Each of a robot's two gearmotors hangs on a sheet-steel wall by this part; 600 are needed a year. From the output shaft's axis (x level, y up), the gearbox has an 80 mm pilot, 4 mm long, and four M8 threads on a 100 mm circle at 45°. The wall has an open-topped notch 96 mm wide, with M10 nuts at x ±64, y ±48, between folded ledges 160 mm apart. On the notch side, four 20 mm sleeves stand at x ±24, y ±58, each clamped by an M10 screw that reaches 9 mm past the sleeve. They carry a bearing for the shaft's end. The gearbox gives 215 N m, and a chain pulls 6.5 kN sideways, 53 mm out from the wall. Rubber-jacketed cables cross 70 mm above the axis and rest on this part. The hull around it is closed and dry.

The gearbox, the wall and the shaft's outer bearing must share one axis, so a single flat plate carries all three patterns. It is 152 x 140 mm with 12 mm corners and fits between the ledges with 4 mm to spare on each side.

S235 at 10 mm gives the M10 sleeve screws a full 9 mm of thread without loose nuts. The wall bolts sit 80 mm from the axis, so 215 N m puts only 670 N on each. The chain's pull adds 1.6 kN of shear a bolt and tips the plate with 6.5 kN x 53 mm = 345 N m, or about 1.35 kN of tension a bolt over the 128 mm pitch.

The outline and wall-bolt holes are laser-cut. The pilot is cut undersize and then bored to H7, with the gearbox and sleeve holes drilled in the same set-up. Tumbling rounds the edge that the cables lie on, and zinc keeps off rust.

CAD program (CadQuery, mm):

```python
"""Motor plate."""

import cadquery as cq

CLEAR = {3: 3.4, 4: 4.5, 5: 5.5, 6: 6.6, 8: 9, 10: 11, 12: 13.5, 16: 17.5}  # clearance holes by screw
PILOT_D = 80
GEARBOX_PCD = 100
MOTOR_PLATE, MOTOR_PLATE_T, MOTOR_PLATE_R = (152, 140), 10, 12
MOTOR_BOLTS, MOTOR_BOLT, GEARBOX_BOLT = (128, 96), 10, 8
BRIDGE_BOLTS = (48, 116)
BRIDGE_BOLT = 10


plate = (
    cq.Workplane("XY")
    .rect(*MOTOR_PLATE)
    .extrude(MOTOR_PLATE_T)
    .edges("|Z")
    .fillet(MOTOR_PLATE_R)
)

holes = (
    cq.Workplane("XY")
    .circle(PILOT_D / 2)  # H7, for the gearbox's pilot
    .extrude(MOTOR_PLATE_T)
    .polarArray(GEARBOX_PCD / 2, 45, 360, 4)
    .circle(CLEAR[GEARBOX_BOLT] / 2)
    .extrude(MOTOR_PLATE_T)
    .rarray(*MOTOR_BOLTS, 2, 2)
    .circle(CLEAR[MOTOR_BOLT] / 2)
    .extrude(MOTOR_PLATE_T)
    .rarray(*BRIDGE_BOLTS, 2, 2)
    .circle(BRIDGE_BOLT / 2)  # tapped
    .extrude(MOTOR_PLATE_T)
)

result = plate.cut(holes)
```
